This sleeve carries a rotary table's worm and, by a quarter turn in its 76 mm housing bore, must draw the worm at least 6.5 mm straight back out of its wheel. From the housing's end face, the worm's two thrust bearings press on the sleeve 214 mm inside and 32 mm outside, its 40 mm shaft runs in two 40 x 50 x 30 mm bushes, and a keep ring leaves a space 93 mm across and 6.01 mm deep to hold the sleeve endwise against 3 kN. An M12 screw enters the bore from the side at 114 mm inside to limit the turn, a pad presses on the sleeve at 52 mm inside, a ring bored 76 mm is fixed on the outer end by an M8 set screw at 22 mm outside, oil is supplied, and 30 are made a year.

For a quarter turn the worm moves 1.41 times its offset, so 5 mm gives 7.1 mm. I set that offset between the bore and the outside, and with 50 mm bush seats the wall is still 8 mm on its thin side. Between the seats the bore narrows to 42 mm, which gives the bushes a shoulder and the shaft 1 mm of air.

The outside is ground to 75.94 mm, an easy turning fit in the housing. A 92 x 6 mm collar fills the space under the keep ring and takes the worm's push both ways, with 0.01 mm of play.

One flat cut across the thick side, 19 mm from the axis, makes both stops: turned 45° either way, its floor meets the edge of the M12 screw. Setting that screw deeper or shallower adjusts the mesh. A second, shallow flat takes the ring's set screw. The sleeve is turned from C45, then bored off centre.

The model, in CadQuery:

```python
"""Eccentric sleeve. Stations run along Z, outward from the table's middle; the housing's end face is at NOSE_X."""

import cadquery as cq

RUN = 0.06
ECC_D = 76
ECC_END = 70
THROW = 5
STOP_X, STOP_FLOOR, STOP_W = 170, 19, 14
COLLAR_D = 92
COLLAR_T = 6
SHAFT_D = 40
BUSH_D = 50
BUSH_L = 30
NOSE_X = 284
VERNIER_X = 316
BANDS = 300, 330, 364  # only the first is used here: the ring's set screw sits 6 mm further out
SLEEVE_FLATS = (STOP_X, STOP_FLOOR), (BANDS[0] + 6, ECC_D / 2 - 1.5)  # station and floor of the stop slot and the set screw's flat
ECC_BORE = [(BUSH_D + 0.6, ECC_END), (BUSH_D, ECC_END + 0.3), (BUSH_D, ECC_END + BUSH_L + 1), (SHAFT_D + 2, ECC_END + BUSH_L + 1),
            (SHAFT_D + 2, VERNIER_X - BUSH_L - 1), (BUSH_D, VERNIER_X - BUSH_L - 1), (BUSH_D, VERNIER_X - 0.3), (BUSH_D + 0.6, VERNIER_X)]

collar = (
    cq.Workplane("XY", origin=(0, 0, NOSE_X))
    .circle(COLLAR_D / 2)
    .extrude(COLLAR_T)
    .faces("|Z").edges().chamfer(0.5)
)

bore = (
    cq.Workplane("XZ", origin=(THROW, 0, 0))
    .polyline([(0, ECC_END), *[(d / 2, station) for d, station in ECC_BORE], (0, VERNIER_X)])
    .close()
    .revolve(360, (0, 0), (0, 1))
)

sleeve = (
    cq.Workplane("XY", origin=(0, 0, ECC_END))
    .circle((ECC_D - RUN) / 2)
    .extrude(VERNIER_X - ECC_END)
    .faces("|Z").edges().chamfer(1)
    .union(collar)
    .cut(bore)
)

for station, floor in SLEEVE_FLATS:
    sleeve = sleeve.cut(
        cq.Workplane("XY").box(ECC_D, ECC_D, STOP_W).translate((-floor - ECC_D / 2, 0, station))
    )

result = sleeve
```
